- Closes the rear of a hollow Morse 5 shank against dirt, and takes the push of the tailstock screw when the centre is ejected.
- Shank's rear face is zero, plus into the shank, in mm: flat, 36.5 across, with an M18 x 2.5 thread 36 deep and a mouth of 19.
- The tailstock screw must meet the cap at −8. The socket round it is about 37.5 across there.
- A turning spindle ends at +58.5 inside the shank and must not be touched.
- Ejecting push: up to 9.8 kN.
- Users take it out by hand tool to grease the bearings or fit a drawbar; nothing may stand out behind −8.
- 1,500 a year, in an oily, wet shop.

The push must go into the shank's end face, not into the thread or the spindle. So the cap is a screw with a broad head, turned and threaded from C45 bar and blackened.

The head is 8 thick, which puts its end where the tailstock screw expects it. At 35.7 across it clears the socket, and a 4 mm radius rounds its rear edge. It seats on a ring from 19 to 35.1 across, about 680 mm², so 9.8 kN presses with only 14 MPa.

The stem is 26 long, well short of the spindle. Next to the head it is necked to 14.4 for 5 mm, so the threading tool can run out and the head seats fully.

A broached 8 mm hexagon socket, 6 deep, keeps the drive inside the head. The hole drilled for it goes 2 deeper, as room for the broach's chips.

CAD program (build123d, mm):

```python
"""Rear cap."""

from math import radians, tan
from build123d import *

cap_d, cap_head, cap_r = 35.7, 8, 4
drawbar_d = 18
edge = 0.3  # broken edges
stem_length, stem_neck_d, stem_neck = 26, 14.4, 5
socket_af, socket_depth, socket_mouth = 8, 6, 9.6  # for an 8 mm key
pilot_d, pilot_depth = 8.2, 8
pilot_point = pilot_d / 2 / tan(radians(140 / 2))
stem_outline = [(stem_neck_d, stem_length), (drawbar_d, stem_length - (drawbar_d - stem_neck_d) / 2), (drawbar_d, stem_neck)]
cap_rim = [(cap_d - 2 * edge, 0), (cap_d, -edge)]


def section(*points):
    """Half a section through the axis."""
    with BuildSketch(Plane.XZ) as sketch:
        Polygon(*[(p[0] / 2, p[1]) for p in points], align=None)
        for d, z, r in (p for p in points if len(p) == 3):
            fillet(sketch.vertices().sort_by_distance((d / 2, z, 0))[0], r)
    return sketch.sketch


floor = pilot_depth - cap_head
with BuildPart() as cap:
    revolve(section((0, stem_length), *stem_outline, (stem_neck_d, stem_neck), (stem_neck_d, 0), *cap_rim,
                    (cap_d, -cap_head, cap_r), (0, -cap_head)), Axis.Z)
    with Locations(Plane.XY.offset(-cap_head).reverse()):  # hexagon socket
        CounterSinkHole(pilot_d / 2, socket_mouth / 2, pilot_depth, counter_sink_angle=90)
    revolve(section((0, floor), (pilot_d, floor), (0, floor + pilot_point)), Axis.Z, mode=Mode.SUBTRACT)
    with BuildSketch(Plane.XY.offset(-cap_head)):
        RegularPolygon(socket_af / 2, 6, major_radius=False)
    extrude(amount=socket_depth, mode=Mode.SUBTRACT)

result = cap.part
```
